This cap closes the rod end of a compact air cylinder, and customers bolt it to their machines. Depths run from its mounting face, angles from the right, seen from the rod end. Two No. 10-24 mounting screws sit at 45° and 225° on a 49.3 mm circle. Four No. 10-32 socket screws at 27° and every 90° on a 46.7 mm circle clamp it, heads below the face. It holds a 19.11 mm bushing, 11.7 mm long, for a 15.85 mm rod, and a 15.6 × 1.78 O-ring behind it. The piston stops at 12.7 mm; its face has a pocket 23 mm across and 2.6 deep. A 40.4 mm tube ends at 10.7 mm, its coned mouth closing over a 37 × 1.2 O-ring. A 1/8 NPT fitting enters from the left; we can't cut taper threads. Air reaches 13.8 bar and stop blows 5.1 kN. Room is 56 mm square. We need 1,500 a year.

The depth is set by what lies along the rod: 11.8 mm for the bushing, 2.4 for the seal's gland and 0.8 for its floor, 15 mm in all. That is 2.3 mm more than the stop allows, so a 22 mm boss carries the gland into the piston's pocket, with 0.3 mm left at its end.

I mill it from 2 in square 6061-T6 bar, from both faces, and anodise it against damp. The rod bore steps down from the front, 19.05, 18.7, then 16.1 mm, so seal and bushing load from one side. From the back come the tube's groove, 37.25 to 40.45 mm, and a stop ring of 214 mm², which takes the blow at 24 MPa.

The port is a straight 1/8-27 NPSF thread, 15 mm above the axis and clear of the screws. Two 2.4 mm drillings lead from it to a relief inside the stop ring, so air reaches the piston at rest.

The part in OpenSCAD (millimetres):

```openscad
// Front cap.

$fn = 96;
eps = 0.01;

inch = 25.4;
mount_thread_d = 0.19 * inch;  // No. 10-24 UNC
port_thread_d = 10.05;
port_thread_drill = 8.75;  // tap drill
stroke = 0.25 * inch;
side = 2 * inch;
front_t = 15;
gap = 10.4;
rear_t = 0.5 * inch;
piston_t = 0.25 * inch;
front_recess = piston_t + stroke - gap;  // the chamber reaches this far into the front cap
bar_corner = 0.4;
edge_break = 0.25;
lead_in = 0.3;
mount_circle = 1.94 * inch;
mount_angle = 45;
mount_count = 2;
tie_circle = 1.84 * inch;
tie_angle = 27;
tie_count = 4;
thread_mouth = 5.3;
tie_hole = 5.1;
counterbore_d = 8.2;
counterbore_depth = 5.1;
tube_od = 40.4;
seat_d = tube_od + 0.05;  // slip fit
seat_depth = 2;
spigot_d = 37.25;
seat_lead = 30;  // degrees, on the spigot and the seat
port_rise = 15;  // above the axis, clear of the ties
port_inset = rear_t / 2;  // from each cap's outer face; the wall takes a fitting tightened to 5 N m with sealant
port_depth = 8;  // full thread: a fitting is hand-tight at 3.5 and wrench-tight at 6.3
port_drill_depth = port_depth + 0.8;  // room for the threading tool
port_mouth = 10.4;
passage_d = 2.4;
passage_x = -2;  // where the passage turns toward the piston
passage_over = 1.2;  // each drilling runs past the other's axis
relief_d = 33;
relief_depth = 0.8;
drill_point = 140;  // degrees
bushing_seat_d = 0.75 * inch;
bushing_od = bushing_seat_d + 0.06;  // press fit
bushing_mouth = 0.4;
rod_hole = 16.1;
rod_gland_d = 18.7;  // squeezes the ring 20%
rod_gland_w = 2.4;
rod_gland_floor = 0.8;  // bears no pressure
boss_d = 22;  // carries the gland through the front cap's recess
bushing_depth = front_t - rod_gland_floor - rod_gland_w;  // to the bushing's inner end
bushing_seat_depth = bushing_depth - lead_in + (bushing_od - bushing_seat_d) / 2;  // a 45 degree step stops the bushing by its chamfer

function point_length(d) = d / 2 / tan(drill_point / 2);

function lead_rise(length, angle) = length * tan(angle);

module polar_places(d, count, angle) {
    for (i = [0 : count - 1])
        rotate(angle + i * 360 / count)
            translate([d / 2, 0, 0])
                children();
}

module tie_places() {
    polar_places(tie_circle, tie_count, tie_angle) children();
}

module mount_places() {
    polar_places(mount_circle, mount_count, mount_angle) children();
}

// What a drill takes out, from z = 0 down.
module drilling(d, depth) {
    rotate_extrude()
        polygon([[0, eps], [d / 2, eps], [d / 2, -depth], [0, -depth - point_length(d)]]);
}

// A 90 degree mouth, from z = 0 down.
module countersink(d) {
    translate([0, 0, -d / 2])
        cylinder(h = d / 2 + eps, r1 = 0, r2 = d / 2 + eps);
}

module rounded_square(size, r) {
    offset(r = r)
        square(size - 2 * r, center = true);
}

module chamfered_block() {
    hull() {
        linear_extrude(front_t)
            rounded_square(side - 2 * edge_break, bar_corner - edge_break);
        translate([0, 0, edge_break])
            linear_extrude(front_t - 2 * edge_break)
                rounded_square(side, bar_corner);
    }
}

module seat() {
    lead = lead_rise(lead_in, seat_lead);
    floor_z = front_recess + seat_depth;
    rotate_extrude($fn = 192)
        polygon([
            [0, -1], [0, front_recess + relief_depth],
            [relief_d / 2, front_recess + relief_depth], [relief_d / 2, front_recess],
            [spigot_d / 2 - lead, front_recess], [spigot_d / 2, front_recess + lead_in],
            [spigot_d / 2, floor_z], [seat_d / 2, floor_z], [seat_d / 2, lead_in],
            [seat_d / 2 + lead, 0], [seat_d / 2 + lead, -1]
        ]);
}

// The inner face is z = 0; the piston stops at the depth front_recess.
module blank() {
    difference() {
        chamfered_block();

        // Ring groove for the tube and its seal, the piston's stop ring, and the relief that spreads the air
        seat();

        // Port, and the two drillings that join it to the chamber
        translate([-side / 2, port_rise, front_t - port_inset])
            rotate([0, -90, 0]) {
                translate([0, 0, -port_depth])
                    cylinder(h = port_depth + eps, d = port_thread_d);
                drilling(port_thread_drill, port_drill_depth);
                countersink(port_mouth);
                drilling(passage_d, side / 2 + passage_x + passage_over);
            }
        translate([passage_x, port_rise, 0])
            rotate([180, 0, 0])
                drilling(passage_d, front_t - port_inset + passage_over);

        // Mounting holes, tapped No. 10-24 through
        mount_places() {
            translate([0, 0, -1])
                cylinder(h = front_t + 2, d = mount_thread_d);
            rotate([180, 0, 0])
                countersink(thread_mouth);
            translate([0, 0, front_t])
                countersink(thread_mouth);
        }
    }
}

module boss() {
    boss_h = front_recess + relief_depth + eps;
    rotate_extrude()
        polygon([
            [0, 0], [boss_d / 2 - lead_in, 0], [boss_d / 2, lead_in],
            [boss_d / 2, boss_h], [0, boss_h]
        ]);
}

module rod_way() {
    step = front_t - bushing_seat_depth;
    step_h = (bushing_seat_d - rod_gland_d) / 2;
    rotate_extrude()
        polygon([
            [0, -eps], [rod_hole / 2 + lead_in, -eps],
            [rod_hole / 2 + lead_in, 0], [rod_hole / 2, lead_in],
            [rod_hole / 2, rod_gland_floor], [rod_gland_d / 2, rod_gland_floor],
            [rod_gland_d / 2, step - step_h], [bushing_seat_d / 2, step],
            [bushing_seat_d / 2, front_t - bushing_mouth],
            [bushing_seat_d / 2 + bushing_mouth, front_t],
            [bushing_seat_d / 2 + bushing_mouth, front_t + eps], [0, front_t + eps]
        ]);
}

difference() {
    union() {
        blank();
        boss();
    }
    rod_way();
    tie_places() {
        translate([0, 0, -1])
            cylinder(h = front_t + 2, d = tie_hole);
        translate([0, 0, front_t - counterbore_depth]) {
            cylinder(h = counterbore_depth + 1, d = counterbore_d);
            countersink(tie_hole + 2 * lead_in);
        }
    }
}
```
